This is the lower half of the clamp that holds a drone motor on its arm. The motor is screwed to the upper half. The cap pulls both against the arm from below.

Requirements, from the arm's axis and the motor's axis:
- The arm carries a slit sleeve, 22 mm in diameter, which must be squeezed on its whole length in the mount, 31.5 mm.
- The upper half is 35 mm long and 31.4 mm wide, with M2.5 threads at 29.4 mm along by 26 mm across the arm.
- M2.5 x 20 cap screws come from below, and their heads must not stand out under the cap.
- Thrust of 20 N pulls the upper half away from the arm, and the cap takes it.
- As it sits at the arm's tip, the cap should be light.

It works in the open air. 2,000 are needed each year.

Thrust is only 5 N a screw. What shapes the cap is the squeeze on the sleeve and the mass at the arm's tip. I mill it from 6061 aluminium, 35 x 31.4 mm and 14 mm deep from the arm's axis.

The half bore is 22.05 mm in diameter. The parting face stops 0.3 mm short of the axis, so the screws press on the sleeve before the halves can meet. About 3 mm of metal remains under the bore.

The sides are waisted to 10.6 mm from the axis with a 15 mm radius, which takes out metal between the screws. There the waist would cut the bore to a feather edge, so a window 10 mm long ends the wall 4.2 mm below the axis.

Corner pockets 3.5 mm deep sink the 2.5 mm screw heads. The screws pass 2.7 mm holes and thread into the upper half. An 8 mm hole goes through the middle.

CAD program (build123d, mm):

```python
"""Mount cap, drawn upside down: z = 0 is the arm's axis, and +z points down to the screw heads. The motor's axis is at x = y = 0, and x runs along the arm."""

from build123d import *

M25_CLEAR = 2.7
GRIP_PLAY = 0.05  # of a tube in its clamp before the screws are drawn up
MOUNT_L, MOUNT_W, MOUNT_H, MOUNT_GAP, MOUNT_ROUND = 35, 31.4, 14, 0.3, 2.8
MOUNT_BORE, WAIST, WAIST_R = 22, 10.6, 15
MOUNT_WINDOW = (10, 4.2)
MOUNT_SCREWS, MOUNT_NOTCH, MOUNT_NOTCH_R, MOUNT_NOTCH_DEPTH = (29.4, 26), (11.9, 10.2), 2.6, 3.5
MOUNT_CENTRE_HOLE = 8
MOUNT_CENTRE_EDGE = 0.8


def quad(*points):
    """Each point with its mirror images about both axes."""
    return sorted({(sx * x + 0.0, sy * y + 0.0) for x, y in points for sx in (1, -1) for sy in (1, -1)})


def grid(pitch):
    return quad((pitch[0] / 2, pitch[1] / 2))


def mount_outline():
    with BuildSketch() as outline:
        RectangleRounded(MOUNT_L, MOUNT_W, MOUNT_ROUND)
        with Locations(*quad((0, WAIST + WAIST_R))):
            Circle(WAIST_R, mode=Mode.SUBTRACT)
    return outline.sketch


screw_hole = M25_CLEAR

with BuildPart() as half:
    with BuildSketch(Plane.XY.offset(MOUNT_GAP)):
        add(mount_outline())
        with Locations(*grid(MOUNT_SCREWS)):
            Circle(screw_hole / 2, mode=Mode.SUBTRACT)
    extrude(amount=MOUNT_H - MOUNT_GAP)
    with Locations((0, 0, MOUNT_H)):
        CounterSinkHole(MOUNT_CENTRE_HOLE / 2, MOUNT_CENTRE_HOLE / 2 + MOUNT_CENTRE_EDGE, counter_sink_angle=90)
    Cylinder((MOUNT_BORE + GRIP_PLAY) / 2, MOUNT_L, rotation=(0, 90, 0), mode=Mode.SUBTRACT)
    Box(MOUNT_WINDOW[0], MOUNT_W, 2 * MOUNT_WINDOW[1], mode=Mode.SUBTRACT)
    with BuildSketch(Plane.XY.offset(MOUNT_H)):
        with Locations(*quad((MOUNT_NOTCH[0] + 10, MOUNT_NOTCH[1] + 10))):
            RectangleRounded(20, 20, MOUNT_NOTCH_R)
    extrude(amount=-MOUNT_NOTCH_DEPTH, mode=Mode.SUBTRACT)

result = half.part
```
